High at the rear of an equipment rack, a 480 mm terminal rail sits between two side struts; this part carries it. Datum is the middle of the rail's back. The rail has 4.5 mm holes at x 0 and ±225. The struts' inner faces are 559 mm apart, each with 5.5 mm holes 14 mm below datum, 13 and 38 mm to the rear, for M5 screws from outside. A ledge on each strut has its top 28 mm below datum. The rail's gear faces the rear, weighs 1.5 kg and reaches 44 mm above datum. Expect a screwdriver to push on it with 50 N anywhere between the outer holes. Incoming wires must be tied along a line 68 mm above datum, out to 200 mm each side. The air is dry, at most 35 °C. Build 60 a year.

The rail needs a flat seat, two end fixings and a place to tie wires above its gear. One piece of 2 mm DC01 steel, laser cut, folded twice and zinc plated, gives all three.

The web is 558 x 48 mm. Its end flanges reach 52 mm to the rear and have holes for M5 clinch nuts, because 2 mm of sheet is too thin for a good thread. They end 24 mm below the rail's centre, so they clear the struts' ledges by 4 mm. A full 559 mm over the flanges would fill the gap between the struts and leave nothing for the folds' tolerance. The plate is therefore 1 mm narrower, 558 ±0.8 mm, and the end screws draw up the gap, 1.8 mm in all at most.

The rail stiffens the web between its screws. Outside them the web works alone: 50 N at an end screw gives 45 × 54 / (42.6 × 2² / 6) = 86 MPa.

The tying bar is part of the same sheet, 8 mm high on three legs. Windows 40 mm high let ties pass round it, and its lower edge is 20 mm above the tallest gear.

The model, in build123d:

```python
"""Terminal plate: x along the rail, y up, the rear toward -z. The origin is on the web's front face, 2 mm ahead of the rail's back."""

from build123d import *

U, UNITS = 44.45, 36
BOLT_EDGE = 12  # from an M5 or M6 screw to the end of its flange
CLINCH = {3: (4.2, 6.3, 1.5), 4: (5.4, 7.9, 2), 5: (6.4, 8.7, 2), 6: (8.7, 11, 4)}  # shank, body, height
WIDTH = 600
HEIGHT = 1702
CLEARANCE = 100
MID_Z = CLEARANCE + HEIGHT / 2
RACK_Z = MID_Z - UNITS * U / 2
FRAME_T = 1.5
THICK_T = 2
REBATE = 15
LIP_X = WIDTH / 2 - REBATE - FRAME_T
INNER_X = LIP_X - THICK_T
STRUT_UNITS = (14.5, 24.5, 31.5)
STRUT_Z = [RACK_Z + u * U for u in STRUT_UNITS]
RAIL_END = 15
TERMINAL_Y, TERMINAL_Z, TERMINAL_PLATE_H, TERMINAL_RAIL_L = 185, STRUT_Z[2] + 14, 48, 480
LACING_Y, LACING_H, LACING_L = 68, 8, 450  # bar over the terminals
TERMINAL_BOLTS_Y = (200, 225)
FOLD_PLAY = 1  # between the struts, for the tolerance of the two folds


def fold(points, t):
    """Section of a sheet that lies to the left of the line through the points; each bend has an inside radius of t."""
    line = [Vector(p) for p in points]
    ways = [(b - a).normalized() for a, b in zip(line, line[1:])]
    left = [Vector(-w.Y, w.X) for w in ways]
    other = [p + (a + b) * (t / (1 + a.dot(b))) for p, a, b in zip(line, left[:1] + left, left + left[-1:])]
    with BuildSketch() as section:
        Polygon(*line, *other[::-1], align=None)
        for p, q, a, b in zip(line[1:], other[1:], ways, ways[1:]):
            outer, inner = (p, q) if a.cross(b).Z > 0 else (q, p)
            fillet(section.vertices().sort_by_distance(inner)[0], t)
            fillet(section.vertices().sort_by_distance(outer)[0], 2 * t)
    return section.sketch


def channel(w, depth, t):
    """Section of a channel with its back on y = 0 and its flanges toward -y."""
    return fold([(w / 2, -depth), (w / 2, 0), (-w / 2, 0), (-w / 2, -depth)], t)


def pierce(points, d, plane=Plane.XY, depth=1000):
    """Round holes, so deep to both sides of the plane."""
    with BuildSketch(plane) as holes:
        with Locations(*points):
            Circle(d / 2)
    extrude(holes.sketch, depth, both=True, mode=Mode.SUBTRACT)


def cut_out(points, size, plane=Plane.XY, depth=1000, r=0):
    """Rectangular openings, so deep to both sides of the plane."""
    with BuildSketch(plane) as openings:
        with Locations(*points):
            RectangleRounded(*size, r) if r else Rectangle(*size)
    extrude(openings.sketch, depth, both=True, mode=Mode.SUBTRACT)


def block(w, h, z0, z1, at=((0, 0),), r=0, mode=Mode.ADD):
    with BuildSketch(Plane.XY.offset(z0)) as plan:
        with Locations(*at):
            RectangleRounded(w, h, r) if r else Rectangle(w, h)
    extrude(plan.sketch, z1 - z0, mode=mode)


def row(count, pitch):
    return [(k - (count - 1) / 2) * pitch for k in range(count)]


def rail_holes(length, x=0, y=0):
    return [(x + s * (length / 2 - RAIL_END), y) for s in (-1, 0, 1)]


window = LACING_Y - (LACING_H + TERMINAL_PLATE_H) / 2
with BuildPart() as plate:
    extrude(Plane.XZ * channel(2 * (INNER_X - THICK_T) - FOLD_PLAY, TERMINAL_BOLTS_Y[1] - TERMINAL_Y + BOLT_EDGE, THICK_T), TERMINAL_PLATE_H / 2, both=True)
    pierce([(STRUT_Z[2] - TERMINAL_Z, TERMINAL_Y - y) for y in TERMINAL_BOLTS_Y], CLINCH[5][0], Plane.YZ)
    block(LACING_L + LACING_H, LACING_Y + LACING_H, -THICK_T, 0, at=[(0, LACING_Y / 2)], r=3)
    cut_out([(x, (TERMINAL_PLATE_H + window) / 2) for x in row(2, LACING_L / 2)], (LACING_L / 2 - LACING_H, window), r=3)
    pierce(rail_holes(TERMINAL_RAIL_L), CLINCH[4][0])

result = plate.part
```
